- Insulates the live stem of a welding torch from the metal sleeve round it and from the operator's hand.
- Datum: the sleeve's front face, z = 0, z toward the nozzle.
- Sleeve: 30 mm outside, 20 mm bore. Inside it another insulator ends at z = −16.2, with a lip 16 mm outside and 14 mm inside that reaches to z = −13.
- Stem: 13.5 mm in diameter up to z = −10, then 16 mm up to z = 29. Its step must bear on this part. From its front end runs the live neck, 13.7 mm thick over its insulating cover.
- A 6 mm insulating cross pin passes from the sleeve into the stem at z = −5.5.
- Knocks at the nozzle: 250 N sideways at z = 144.
- Heat from the arc and 200 A. 60 a year.

It has to insulate, stand heat and bear a knock, so I turn it from fabric-filled phenolic rod. A common thermoplastic would soften beside the hot stem.

A spigot of 19.9 mm goes 16 mm into the sleeve, and a 28 mm shoulder stops it at the sleeve's face. The 16.1 mm bore takes the stem. A rib inside, with a 14 mm bore and 2.5 mm long, catches the stem's step. Behind the rib the bore is open again, so the other insulator's lip laps 3 mm into it and no straight gap leads from stem to sleeve.

In front the cone tapers to 18.5 mm at z = 32, 3 mm past the stem's end, and leaves a gap of only 1.2 mm round the covered neck, so no live brass is in reach. The knock turns the spigot in its bore with 250 N × 152 mm = 38 N·m, a peak pressure of about 45 MPa, which the laminate bears. The pin's 6 mm hole is drilled at assembly, through sleeve and cone together.

CAD program (FreeCAD, mm):

```python
"""Neck cone. The sleeve's front face, the brief's z = 0, lies at z = 255 here; z runs toward the nozzle in both."""

import math
import FreeCAD as App
import Part
from FreeCAD import Vector

LEAD_IN = 0.5
SLEEVE_R = 15
SLEEVE_BORE_R = 10
CONE_Z = 255
CONE_END = 287
SET_SCREW_ANGLE = -90
NOSE_BORE_R = 8.05
NOSE_LINER_END = 242
CONE_START = 239
NECK_STEM_R = 8
NECK_SHANK_R = 6.75
NECK_SHANK_END = 245
NECK_PIN_D = 6
NECK_PIN_L = 9
NECK_PIN_Z = 249.5


def polar(r, angle, z=0):
    return Vector(r * math.cos(math.radians(angle)), r * math.sin(math.radians(angle)), z)


def turned(section):
    """Revolves a section of (r, z) corners about z."""
    points = [Vector(r, 0, z) for r, z in section]
    face = Part.Face(Part.makePolygon(points + points[:1]))
    return face.revolve(Vector(0, 0, 0), Vector(0, 0, 1), 360)


def neck_pin_hole():
    """For the cross pin: through sleeve and cone, and blind into the stem. The depth counts from the sleeve's outside."""
    p = polar(SLEEVE_R, SET_SCREW_ANGLE + 180, NECK_PIN_Z)
    return Part.makeCylinder(NECK_PIN_D / 2, NECK_PIN_L + LEAD_IN, p, Vector(-p.x, -p.y, 0))


def neck_cone_section():
    """Insulates the live stem from the sleeve and from the hand."""
    spigot, seat, rib, rib_z = SLEEVE_BORE_R - 0.05, NECK_STEM_R + 0.05, NECK_SHANK_R + 0.25, NOSE_LINER_END + 0.5
    return [(NOSE_BORE_R, CONE_START), (spigot - LEAD_IN, CONE_START), (spigot, CONE_START + LEAD_IN), (spigot, CONE_Z),
            (SLEEVE_R - 1, CONE_Z), (SLEEVE_R - 1, CONE_Z + 8), (seat + 1.2, CONE_END),
            (seat, CONE_END), (seat, NECK_SHANK_END), (rib, NECK_SHANK_END), (rib, rib_z), (NOSE_BORE_R, rib_z)]


cone = turned(neck_cone_section())
cone = cone.cut(neck_pin_hole())

result = cone
Part.show(result)
```
